Clippings cake on the inside of a mower's blade shield until they drag on the disc. This piece rides on top of the disc and keeps the shield's shoulder clear. Zero is the top face of the disc's screw bosses, radii run from the spindle. Two M4 screws come up through the bosses at radii 51.5 and 75.5 mm, and locknuts clamp the piece. The inner face of the shoulder slopes from radius 104.5 mm at 4.7 mm height to radius 90 mm at 17 mm height, with rounded corners, and keeps its distance from the disc at every cutting height. The disc turns at 3,400 rpm in either direction, through wet grass and sand. 40,000 a year.

It must scrape both ways, resist sand and add little mass at the rim. A bent strip of 1 mm stainless 420, stamped in one progressive tool and then hardened, does this with a flap at the end of its arm.

The foot is 37 x 14 mm, with two 4.3 mm holes 24 mm apart. From its outer end an arm 11 mm long rises at 50°. The shoulder falls outward at 40°, so the arm stands square to it and its end edge runs parallel to the surface. The gap is 5 mm, so a slightly bent arm still doesn't touch.

The strip's 14 mm width lies along its travel, so a plain arm would cut a groove only about 1 mm wide into the cake, on a slope 19 mm long; on both sides of it the cake could still grow toward the disc. The arm therefore has a flap on one side, 10 mm wide and over the last 5 mm of its length, folded 90° toward the rim. The flap stands across the travel and strikes the cake in both directions. Its end edge carries on down the slope at the same 5 mm gap, so that some 11 mm of the slope are swept, and it passes about 5 mm above the cutting blades. About 3 mm at the foot of the slope and 5 mm at its top stay unswept, roughly half of that in the rounded corners.

The piece weighs about 5.6 g. At 356 rad/s and a mean radius of 71.5 mm it pulls with some 51 N, which two M4 screws hold easily. The arm without its flap pulls with 15 N, about 5 mm above the foot; that is roughly 30 MPa at the bend. The flap adds 0.45 g at a radius of 93 mm, which pulls with another 5 N about 4 mm above the foot. That makes roughly 40 MPa at the bend, still little for hardened 420.

The bend has an inner radius of 1.5 mm, so the strip doesn't crack before hardening; the flap's fold has the same. The flap stands on one side only, but either of its faces can strike the cake, so the piece works in both directions.

CAD program (CadQuery, mm):

```python
"""Clearing blade. Stands on the disc and sweeps the inside of the shield.
The origin lies midway between the holes, 63.5 mm from the spindle, on the underside of the foot; X points outward."""

import math

import cadquery as cq

BLADE_T = 1
BLADE_HOLES = 24
BLADE_SCREW_CLEAR = 4.3
CLEARER_W, CLEARER_FOOT, CLEARER_ARM, CLEARER_ANGLE, CLEARER_BEND = 14, 37, 11, 50, 1.5
FLAP_W, FLAP_L = 10, 5  # how far the flap stands out from the arm toward the rim, and its length along the arm

heel = CLEARER_FOOT / 2
outer = CLEARER_BEND + BLADE_T
sin, cos = math.sin(math.radians(CLEARER_ANGLE)), math.cos(math.radians(CLEARER_ANGLE))

blade = (
    cq.Workplane("XZ")
    .moveTo(-heel, 0)
    .lineTo(heel, 0)
    .tangentArcPoint((outer * sin, outer * (1 - cos)))
    .polarLine(CLEARER_ARM, CLEARER_ANGLE)
    .polarLine(BLADE_T, CLEARER_ANGLE + 90)
    .polarLine(CLEARER_ARM, CLEARER_ANGLE + 180)
    .tangentArcPoint((-CLEARER_BEND * sin, -CLEARER_BEND * (1 - cos)))
    .lineTo(-heel, BLADE_T)
    .close()
    .extrude(CLEARER_W / 2, both=True)
)

# the flap stands across the travel; its fold begins at the strip's side, and its end edge is flush with the arm's
tip = (heel + outer * sin + CLEARER_ARM * cos, CLEARER_W / 2, outer * (1 - cos) + CLEARER_ARM * sin)
flap = (
    cq.Workplane(cq.Plane(origin=tip, xDir=(0, 1, 0), normal=(-cos, 0, -sin)))
    .moveTo(0, -BLADE_T)
    .threePointArc((outer * math.sqrt(0.5), CLEARER_BEND - outer * math.sqrt(0.5)), (outer, CLEARER_BEND))
    .lineTo(outer, FLAP_W)
    .lineTo(CLEARER_BEND, FLAP_W)
    .lineTo(CLEARER_BEND, CLEARER_BEND)
    .tangentArcPoint((-CLEARER_BEND, -CLEARER_BEND))
    .close()
    .extrude(FLAP_L)
)

holes = cq.Workplane("XY").rarray(BLADE_HOLES, 1, 2, 1).circle(BLADE_SCREW_CLEAR / 2).extrude(BLADE_T)

result = blade.union(flap).cut(holes)
```
